This housing joins a robot's elbow axis to the roll axis of its forearm. Datum: elbow axis, and the vertical plane through the roll axis. The roll axis crosses 145 mm above the elbow axis, pointing forward.

- Elbow reducer, left: 113 mm spigot, sixteen M5 screws on a 123 circle, face 102 left.
- Elbow motor: 80 flange, 70 pilot, face 34 left, body to the right.
- Roll reducer, front: 110 mm body, twelve M4 screws on a 102 circle, flange seat 70 ahead of the elbow axis.
- Roll motor: 60 flange, 59 below the roll axis, on a plate with four M5 screws. Its belt is changed from behind.
- A cable conduit (M36 × 1.5) enters from the left; a hose mast stands on top with two M8 screws.
- Covers close the right side (four M4 screws on a 142 circle, face 78 right) and the back (four M4 screws, face 95 behind the elbow axis). Under the rear cover sit a plug block (two M3 screws) and two earth lugs (M4).
- Grease fills the space between elbow reducer and elbow motor, and must stay there.

The elbow drives with 600 N m at peak. Each kilogram here costs the shoulder 6 N m, and little is left. 300 a year. We can't heat-treat light alloys ourselves.

Weight decides the material: A356, sand-cast with cores and heat-treated to T6 by the foundry. Iron would weigh 2.7 times as much.

The shape is a drum across the elbow axis with a box on top round the roll axis. The box deepens toward the back to take the roll motor, and a hatch there, 100 × 138 mm, gives access to belt and plugs. General walls are 7 mm. The elbow motor's wall is cored out to a 9 mm web round its hub. The hub itself stays 20 mm thick, the elbow reducer's rim and the mast's boss 18 mm, and the front wall's four corners round the roll reducer 22 mm or more. These freeze last, so the foundry must set chills or feeders at them, or they turn out porous.

The sixteen M5 screws carry the peak by friction: 600 / 0.0615 / 16 = 610 N each. Tightened to 7 N m they clamp with about 7 kN and hold about 1 kN.

O-rings on the elbow reducer's spigot and round the elbow motor's pilot keep the grease in. Four M8 threads, which hold the casting while it is bored, run through the hub into the grease space, and an M8 grease outlet leads out at the back. All five must be plugged with thread sealant, or the grease leaks out.

The roll reducer sits 26 mm deep in a round nose. Ledges inside carry the motor plate, with ribs that feed them metal during casting. Two M8 threads in a raised pad, 18 mm deep, take the mast.

CAD program (build123d, mm):

```python
"""Elbow housing. J3 is the elbow axis, J4 the roll axis; from the brief's datum x runs right, y back and z up."""

import math
from collections import namedtuple
from build123d import *

def across(x, y=0, z=0, way=1):
    """A face that looks sideways (way: -1 left, 1 right)."""
    return Plane((x, y, z), x_dir=(0, way, 0), z_dir=(way, 0, 0))


def along(y, z=0, way=1):
    """A face that looks back (1) or forward (-1)."""
    return Plane((0, y, z), x_dir=(-way, 0, 0), z_dir=(0, way, 0))


def level(z, x=0, y=0, way=1):
    """A face that looks up (1) or down (-1)."""
    return Plane((x, y, z), x_dir=(way, 0, 0), z_dir=(0, 0, way))


def polar(radius, angle):
    return radius * math.cos(math.radians(angle)), radius * math.sin(math.radians(angle))


def ring(circle, count, start=None):
    return [polar(circle / 2, (90 + 180 / count if start is None else start) + k * 360 / count) for k in range(count)]


def grid(xs, ys):
    return [(x, y) for y in ys for x in xs]


def groove(cord):
    """Width and depth for an O-ring: it is squeezed by a quarter, and fills three quarters at most."""
    return round(1.5 * cord, 1), round(0.75 * cord, 1)


def rim_point(face, toward, radius):
    """A place on a round face, with its x pointing outward."""
    return Plane(face.origin + Vector(toward) * radius, x_dir=toward, z_dir=face.z_dir)


RIGHT = (1, 0, 0)
BACK = (0, 1, 0)
Holes = namedtuple("Holes", "face points d depth kind head", defaults=("drill", None))  # kind: drill, tap or ream; head: a counterbore's (d, depth)
Seat = namedtuple("Seat", "face d depth cord ramp", defaults=(0, 0))  # an H7 bore with a lead-in; cord: of an O-ring in a recess round its mouth; ramp: length of the cone that an O-ring slides in on
Servo = namedtuple("Servo", "flange corner lip pilot pilot_high circle screw length shaft shaft_long key key_long plug plug_at")
Cycloidal = namedtuple("Cycloidal", "outer spigot carrier length front back circle count screw out_circle out_screw bore")
StrainWave = namedtuple("StrainWave", "outer nose output front back hub length circle count screw out_circle out_count out_screw bore")
PITCH = {3: 0.5, 4: 0.7, 5: 0.8, 6: 1, 8: 1.25, 10: 1.5, 12: 1.75, 16: 1.5, 36: 1.5}
DRAFT = 1.5
SLOPE = math.tan(math.radians(DRAFT))
LEAD_IN = 0.5
RAMP, RAMP_SLOPE = 3, math.tan(math.radians(20))
NOTCH, NOTCH_LONG = 4, 5  # an axis is at its zero when a 4 mm gauge enters the notch or pin hole on both sides of the joint
ELBOW_OFFSET = 145
SERVO_80 = Servo(80, 104, 8, 70, 3, 90, 6, 130, 19, 35, 6, 22, 11, 74)
RV_3 = Cycloidal(133, 113, 94, 62, 19, 39, 123, 16, 5, 72, 8, 18)
WAVE_4 = StrainWave(110, 92, 85, 24, 44, 64, 50, 102, 12, 4, 70, 8, 5, 40)
CENTRES_4 = 59.2
J3_FACE = -102 - RV_3.back
DRUM = 81
DRUM_LEFT = J3_FACE + RV_3.back
DRUM_RIGHT = 78
HEAD_HALF = 62
HEAD_FRONT = -86
HEAD_BACK = 95
HEAD_CORNER = 22
HEAD_TOP, HEAD_CHIN, HEAD_BELLY = ELBOW_OFFSET + HEAD_HALF, ELBOW_OFFSET - HEAD_HALF, 40
WEB_HALF, HEAD_BLEND, NOSE, NOSE_FRONT = 40, 5, 60.5, -96
ELBOW_WALL = 7
REAR_HATCH = (-50, 50, 52, 190)
J3_MOTOR_X, J4_FACE, J4_WALL, LEDGE_Y, J4_PASSAGE = -34, -114, -56, -18, 80
J4_MOTOR_Z = ELBOW_OFFSET - CENTRES_4
J3_CASE_SEAT = Seat(across(DRUM_LEFT, way=-1), RV_3.spigot, 18, ramp=RAMP)
J3_CASE_THREADS = Holes(J3_CASE_SEAT.face, ring(RV_3.circle, RV_3.count), 5, 12, "tap")
J3_MOTOR_SEAT = Seat(across(J3_MOTOR_X), SERVO_80.pilot, 20, 1.5)
J3_MOTOR_THREADS = Holes(J3_MOTOR_SEAT.face, ring(SERVO_80.circle, 4), 6, 14, "tap")
J3_MOTOR_PAD = (82, 82, 10)
J3_HUB, J3_WEB = 57, 9  # the motor wall is cored out to a web beyond this radius
FIXTURE_THREADS = Holes(across(J3_MOTOR_X - 2), ring(96, 4, 0), 8, J3_MOTOR_SEAT.depth - 2, "tap")  # hold the casting while J3 is bored, and are plugged afterwards
J3_VENT = Holes(along(DRUM - 1), [(69, 0)], 8, 10, "tap")  # grease outlet
ELBOW_THREADS = Holes(across(DRUM_RIGHT), ring(142, 4), 4, 9, "tap")
J4_CASE_SEAT = Seat(along(NOSE_FRONT, ELBOW_OFFSET, -1), WAVE_4.outer, J4_FACE + WAVE_4.back - NOSE_FRONT)
J4_CASE_THREADS = Holes(J4_CASE_SEAT.face.offset(-J4_CASE_SEAT.depth), ring(WAVE_4.circle, WAVE_4.count), 4, 10.5, "tap")
J4_PLATE_THREADS = Holes(along(LEDGE_Y, J4_MOTOR_Z), grid((-41, 41), (14, 36)), 5, 11, "tap")
REAR_THREADS = Holes(along(HEAD_BACK), grid((-55.5, 55.5), (76, 171)), 4, 9, "tap")
ELBOW_BLOCK_THREADS = Holes(along(HEAD_BACK, REAR_HATCH[3] + 6), [(-16, 0), (16, 0)], 3, 7, "tap")  # under the rear cover
ELBOW_EARTH = Holes(ELBOW_BLOCK_THREADS.face, [(44, -1), (-44, -1)], 4, 8, "tap")
SIDE_PAD = (74, 84)
INLET_BOSS, INLET_BOSS_LONG = 46, 13  # the side pad is cored out from behind, but for this boss round the thread
FEED_RIB = 16  # leads the melt from the J4 wall to the ledges
ELBOW_INLET = Holes(across(-76, 50, 150, -1), [(0, 0)], 36, INLET_BOSS_LONG + 2, "tap")
MAST_Y = -53
MAST_PAD = (-46, 44, MAST_Y - 25, MAST_Y + 25)
MAST_THREADS = Holes(level(HEAD_TOP + 3), grid((-2, 30), (MAST_Y,)), 8, 18, "tap")
ELBOW_NOTCHES = [rim_point(J3_CASE_SEAT.face, BACK, DRUM - 4), rim_point(J4_CASE_SEAT.face, RIGHT, NOSE - 1)]
CUT = Mode.SUBTRACT


def outline(points):
    """A sketch through corners (x, y) or (x, y, radius)."""
    if sum(a[0] * b[1] - b[0] * a[1] for a, b in zip(points, [*points[1:], points[0]])) < 0:
        points = points[::-1]
    with BuildSketch(mode=Mode.PRIVATE) as sketch:
        Polygon(*[p[:2] for p in points], align=None)
        for x, y, radius in (p for p in points if len(p) > 2 and p[2]):
            fillet(sketch.vertices().sort_by_distance((x, y, 0))[0], radius)
    return sketch.sketch


def oblong(x0, x1, y0, y1, radius=0):
    return [(x0, y0, radius), (x1, y0, radius), (x1, y1, radius), (x0, y1, radius)]


def centred(wide, high, radius=0):
    return oblong(-wide / 2, wide / 2, -high / 2, high / 2, radius)


def drafted(x0, x1, y0, y1, radius=0, slope=SLOPE):
    """An oblong that narrows to both sides of the parting at x = 0."""
    return [(x0, y0 - x0 * slope, radius), (0, y0), (x1, y0 + x1 * slope, radius), (x1, y1 - x1 * slope, radius), (0, y1), (x0, y1 + x0 * slope, radius)]


def pad(shape, face, high, taper=0, mode=Mode.ADD):
    """Extrudes corners or a sketch from a face; a negative height goes into it."""
    sketch = outline(shape) if isinstance(shape, list) else shape
    return extrude(face * sketch, abs(high), dir=face.z_dir * math.copysign(1, high), taper=taper, mode=mode)


def turned(points, face=Plane.XY, mode=Mode.ADD):
    """Revolves corners (radius, height over the face) about the face's normal."""
    return revolve(face * (Plane.XZ * outline(points)), Axis(face.origin, face.z_dir), mode=mode)


def rod(d, low, high, face=Plane.XY, mode=Mode.ADD, bore=0):
    return turned(oblong(bore / 2, d / 2, low, high), face, mode)


def spots(holes, lift=0):
    return [holes.face.location * Pos(x, y, lift) for x, y in holes.points]


def drill_depth(holes):
    return holes.depth + (2.5 * PITCH[holes.d] if holes.kind == "tap" else 0.6)


def drill(*patterns):
    """Cuts hole patterns; the drill runs on below a thread or a reamed length."""
    cutters = []
    for holes in patterns:
        r = holes.d / 2
        wall = [(holes.head[0] / 2, 0), (holes.head[0] / 2, -holes.head[1]), (r, -holes.head[1])] if holes.head else [(r, 0)]
        wall.append((r, -holes.depth))
        if holes.kind == "tap":
            core = r - PITCH[holes.d] / 2
            wall += [(core, -holes.depth), (core, -drill_depth(holes))]
        if holes.kind == "ream":
            wall += [(r - 0.1, -holes.depth), (r - 0.1, -drill_depth(holes))]
        one = turned([(0, 0), *wall, (0, wall[-1][1])], mode=Mode.PRIVATE)
        cutters += [place * one for place in spots(holes)]
    add(cutters, mode=CUT)


def bore(*seats):
    cutters = []
    for seat in seats:
        r, (wide, deep) = seat.d / 2, groove(seat.cord)
        recess = [(r + wide, 0), (r + wide, -deep)] if seat.cord else []
        mouth = [(r + seat.ramp * RAMP_SLOPE, 0), (r, -seat.ramp)] if seat.ramp else [(r + LEAD_IN, -deep), (r, -deep - LEAD_IN)]
        cutters.append(turned([(0, 0), *recess, *mouth, (r, -seat.depth), (0, -seat.depth)], seat.face, Mode.PRIVATE))
    add(cutters, mode=CUT)


def notch(*places):
    for place in places:
        with BuildSketch(place, mode=Mode.PRIVATE) as slot:
            with Locations((NOTCH, 0)):
                SlotCenterToCenter(2 * NOTCH, NOTCH)
        extrude(slot.sketch, -NOTCH_LONG, mode=CUT)


def head_sections(wall, front, back):
    """The box round J4, which deepens toward the back for its motor."""
    rows = ((front, HEAD_CHIN), (-30, HEAD_CHIN), (10, HEAD_BELLY), (back, HEAD_BELLY))
    return [along(y) * outline(drafted(wall - HEAD_HALF, HEAD_HALF - wall, low + wall, HEAD_TOP - wall, HEAD_CORNER - wall)) for y, low in rows]


def elbow_skin(stock=0):
    with BuildPart() as skin:
        loft(head_sections(0, HEAD_FRONT - 5, HEAD_BACK + stock), ruled=True)
        pad(drafted(-100, 100, HEAD_FRONT, 200), level(0), 300, mode=Mode.INTERSECT)
        turned([(0, DRUM_LEFT - stock), (DRUM - 2.5, DRUM_LEFT - stock), (DRUM, 0), (DRUM - 2, DRUM_RIGHT + stock), (0, DRUM_RIGHT + stock)], across(0))
        fillet(skin.edges(Select.NEW), HEAD_BLEND)
        loft([level(z) * outline(drafted(-WEB_HALF, WEB_HALF, y, 0, 9)) for z, y in ((0, 1.5 - DRUM), (HEAD_CHIN + 15, HEAD_FRONT + 1.5))])
        rod(2 * NOSE, -20, stock, J4_CASE_SEAT.face)
        pad(centred(*SIDE_PAD, 18), ELBOW_INLET.face.offset(-18), 18 + stock, taper=8)
        pad(drafted(*MAST_PAD, 6), MAST_THREADS.face.offset(stock), -12 - stock)
    return skin.part


def elbow_room(stock=0):
    case, pilot, seat, inner = RV_3.spigot / 2 - 3, SERVO_80.pilot / 2 - 3, J3_MOTOR_X + stock, DRUM - 2 - ELBOW_WALL
    near, far, web = DRUM_LEFT + J3_CASE_SEAT.depth, J3_MOTOR_X - J3_MOTOR_SEAT.depth, J3_MOTOR_X - 2 - J3_WEB
    with BuildPart() as room:
        loft(head_sections(ELBOW_WALL, J4_WALL, HEAD_BACK - 13), ruled=True)
        pad(oblong(ELBOW_WALL - WEB_HALF, WEB_HALF - ELBOW_WALL, 1 - inner, 0, 4), level(10), HEAD_CHIN - 12)
        pad(oblong(ELBOW_WALL - WEB_HALF, WEB_HALF - ELBOW_WALL, J4_WALL + 1, 0, 4), level(10), HEAD_CHIN + 10)
        rod(2 * DRUM - 4, DRUM_LEFT, J3_MOTOR_X - 2, across(0), CUT)
        for side in (-1, 1):  # ledges for the J4 motor plate
            pad(oblong(side * 33, side * 65, 4, 46, 4), J4_PLATE_THREADS.face.offset(-2), -16, mode=CUT)
            pad(oblong(side * 34, side * 48, 5, 45, 4), J4_PLATE_THREADS.face.offset(stock), -8, mode=CUT)
            pad(oblong(side * (HEAD_HALF - FEED_RIB), side * 65, 5, 45, 4), J4_PLATE_THREADS.face.offset(-16), J4_WALL - LEDGE_Y, mode=CUT)
        pad(centred(*(size - 2 * ELBOW_WALL - 2 for size in SIDE_PAD), 10), ELBOW_INLET.face.offset(-ELBOW_WALL), -18)
        rod(INLET_BOSS, -INLET_BOSS_LONG, 0, ELBOW_INLET.face, CUT)
        pad(oblong(-14, 42, -70, -41, 6), MAST_THREADS.face, -MAST_THREADS.depth, mode=CUT)
        pad(oblong(*REAR_HATCH, 12), along(HEAD_BACK - 20), 30)
        rod(J4_PASSAGE, NOSE_FRONT - J4_WALL - 5, 10, J4_CASE_SEAT.face)
        rod(J4_CASE_SEAT.d - 6, 3 - J4_CASE_SEAT.depth, 10, J4_CASE_SEAT.face)
        turned([(0, DRUM_LEFT - 10), (case, DRUM_LEFT - 10), (case, near), (inner - 1, near, 5), (inner - 1, web, 5), (J3_HUB + 1, web, 4), (J3_HUB, far, 2), (pilot, far), (pilot, J3_MOTOR_X - 2), (inner, J3_MOTOR_X - 2), (DRUM - ELBOW_WALL, 0), (inner, DRUM_RIGHT - 18), (64, DRUM_RIGHT - 13), (64, DRUM_RIGHT + 10), (0, DRUM_RIGHT + 10)], across(0))
        pad(outline(centred(*J3_MOTOR_PAD)) - Face(Wire.make_circle(pilot)), across(seat), -8, mode=CUT)
    return room.part


with BuildPart() as housing:
    add(elbow_skin())
    add(elbow_room(), mode=CUT)
    bore(J3_CASE_SEAT, J3_MOTOR_SEAT, J4_CASE_SEAT)
    drill(J3_CASE_THREADS, J3_MOTOR_THREADS, FIXTURE_THREADS, J3_VENT, ELBOW_THREADS, J4_CASE_THREADS, J4_PLATE_THREADS, REAR_THREADS, ELBOW_BLOCK_THREADS, ELBOW_EARTH, ELBOW_INLET, MAST_THREADS)
    notch(*ELBOW_NOTCHES)

result = housing.part
```
